- Job: a corner post that carries an instrument's housing, guides a frame up and down, and gives the frame's pinion something to climb. 800 a year.
- Datum: top face of the base; heights upward.
- Base: 19 mm thick, with a 10.5 mm hole. A collar with a 10.8 mm bore and a 14.1 mm recess offers a seat at +1.5. An M6 screw from below ends at −9.5.
- A slot in the base, 3.05 × 23 mm and 4 deep, runs at right angles to the line from post to pinion, to set the post's angle.
- Top: a 14.1 mm recess with its floor at 322.5. An M6 screw from above ends at 311.5.
- Bronze bushes of 14.06 mm bore slide on the post.
- Pinion: module 0.8, 20 teeth, 20°, 8 mm wide. Its axis is 14.2 mm from the post's, at heights 120.5 to 215.5.
- Opposite, a 4 mm dog point travels at the same heights, its tip 5.4 mm from the post's axis. It must stop at both ends.
- Forced knob: 375 N along the teeth. Sideways push on the housing: 12.5 N per post.

One bar does all three jobs. Stainless 303 turns and hobs well and doesn't rust in the bushes. It is turned, slotted, hobbed, then ground and polished, because a burr would score the bronze.

At 14 mm diameter, 12.5 N moves the top by 0.1 mm if both ends are stiff and 0.4 if only one is. A 10 mm post would move almost four times as far.

The teeth are cut into the round side, with the pitch line 6.2 mm from the axis, where they are 6.5 mm wide. All 375 N on one tooth gives 375 / (6.5 × 0.8 × 0.4) = 180 MPa, below the steel's yield of about 240.

A 10 mm spigot, 17.5 long, enters the base, and its shoulder takes the load. A 3 mm cross hole, 14 mm from the lower end, holds a pin that lies in the base's slot and points the teeth at the pinion.

The stop slot is 4.4 wide, 2 deep and 99 long: 95 mm of travel plus the 4 mm dog.

CAD program (FreeCAD, mm):

```python
"""Rack post. z = 0 is its lower end, 16 mm below the base's top face; the pinion is on its -x side."""

import math
import FreeCAD as App
import Part
from FreeCAD import Vector

LEAD, SMALL_LEAD = 0.5, 0.3  # lead-ins of seats, sockets and shaft ends
PITCH = {3: 0.5, 4: 0.7, 5: 0.8, 6: 1.0}  # ISO metric coarse threads
FOOT_H = 4.5
DISC_H = 1.2
DISCS = 3
DISC_SEAT_T = 1.4
BASE_WASHER = (30, 8.4, 1.5)
BASE_T = 18
FACE_T = 1
DISC_Z = FOOT_H + DISC_SEAT_T
BASE_Z = DISC_Z + DISCS * DISC_H + BASE_WASHER[2]
BASE_TOP = BASE_Z + BASE_T + FACE_T
POST_D = 14
CLEAR_H = 324
POST_THREAD, SPIGOT_THREAD = (15, 19), (8.5, 10)  # M6 in the upper and the lower end: depths of thread and of core hole
SPIGOT_D = 10
SPIGOT_L = 17.5
KEY_D = 3
KEY_Z = 14
COLLAR_FLOOR = 1.5
POST_Z, POST_L = BASE_TOP + COLLAR_FLOOR - SPIGOT_L, CLEAR_H - 2 * COLLAR_FLOOR + SPIGOT_L
MODULE = 0.8
PRESSURE = 20
TOOTH_PITCH = math.pi * MODULE
ROD_Z = BASE_TOP + 239
LIFT_DROP = 38.5
LIFT_Z = ROD_Z - LIFT_DROP
LIFT_DOWN, LIFT_UP = 80, 15
LIFT_GAPS = range(-36, 11)  # tooth gaps, counted from the one at LIFT_Z
DOG_D = 4
STOP_SLOT_W, STOP_SLOT_DEPTH = DOG_D + 0.4, 2
X, Y, Z = Vector(1, 0, 0), Vector(0, 1, 0), Vector(0, 0, 1)


def turned(profile, at=Vector(0, 0, 0), way=Z):
    """Revolves (radius, length) points about the upright line from at along way."""
    points = [at + X * r + way * length for r, length in profile]
    return Part.Face(Part.makePolygon(points + points[:1])).revolve(at, way, 360)


def point(d):
    """Length of a 118 degree drill's point."""
    return d / 2 / math.tan(math.radians(59))


def tapped(m, at, way, thread, drilled):
    core = m - PITCH[m]
    return turned([(0, 0), (m / 2 + SMALL_LEAD, 0), (m / 2, SMALL_LEAD), (m / 2, thread), (core / 2, thread), (core / 2, drilled), (0, drilled + point(core))], at, way)


def upright_slot(x, z, w, h, depth):
    """A round-ended slot centred on y = 0 and z, reaching depth to each side of the plane at x."""
    r, straight = w / 2, (h - w) / 2
    x0, low, high = x - depth, z - straight, z + straight
    a, b = Vector(x0, -r, low), Vector(x0, r, low)
    c, d = Vector(x0, r, high), Vector(x0, -r, high)
    outline = Part.Wire([
        Part.Arc(a, Vector(x0, 0, low - r), b).toShape(),
        Part.LineSegment(b, c).toShape(),
        Part.Arc(c, Vector(x0, 0, high + r), d).toShape(),
        Part.LineSegment(d, a).toShape(),
    ])
    return Part.Face(outline).extrude(X * (2 * depth))


def rack_teeth(d, gaps):
    """Tooth gaps at these heights in the -x side of an upright bar."""
    slope, line = math.tan(math.radians(PRESSURE)), -d / 2 + MODULE
    root, mouth = TOOTH_PITCH / 4 - 1.25 * MODULE * slope, TOOTH_PITCH / 4 + 1.2 * MODULE * slope
    gap = (-1.2 * MODULE, -mouth), (1.25 * MODULE, -root), (1.25 * MODULE, root), (-1.2 * MODULE, mouth)
    outline = [(-d, gaps[0]), *[(line + u, z + v) for z in gaps for u, v in gap], (-d, gaps[-1])]
    points = [Vector(x, -d / 2, z) for x, z in outline]
    return Part.Face(Part.makePolygon(points + points[:1])).extrude(Y * d)


def make_post():
    r, spigot = POST_D / 2, SPIGOT_D / 2
    post = turned([(0, 0), (spigot - LEAD, 0), (spigot, LEAD), (spigot, SPIGOT_L), (r - SMALL_LEAD, SPIGOT_L), (r, SPIGOT_L + SMALL_LEAD), (r, POST_L - LEAD), (r - LEAD, POST_L), (0, POST_L)])
    post = post.cut(tapped(6, Vector(0, 0, 0), Z, *SPIGOT_THREAD))
    return post.cut(tapped(6, Vector(0, 0, POST_L), Z * -1, *POST_THREAD))


POST_GAPS = [LIFT_Z - POST_Z + k * TOOTH_PITCH for k in LIFT_GAPS]
STOP_SLOT_Z, STOP_SLOT_L = LIFT_Z - POST_Z + (LIFT_UP - LIFT_DOWN) / 2, LIFT_UP + LIFT_DOWN + DOG_D

post = make_post()
post = post.cut(Part.makeCylinder(KEY_D / 2, POST_D, Vector(0, -POST_D / 2, KEY_Z), Y))
post = post.cut(upright_slot(POST_D / 2, STOP_SLOT_Z, STOP_SLOT_W, STOP_SLOT_L, STOP_SLOT_DEPTH))
post = post.cut(rack_teeth(POST_D, POST_GAPS))

result = post
Part.show(result)
```
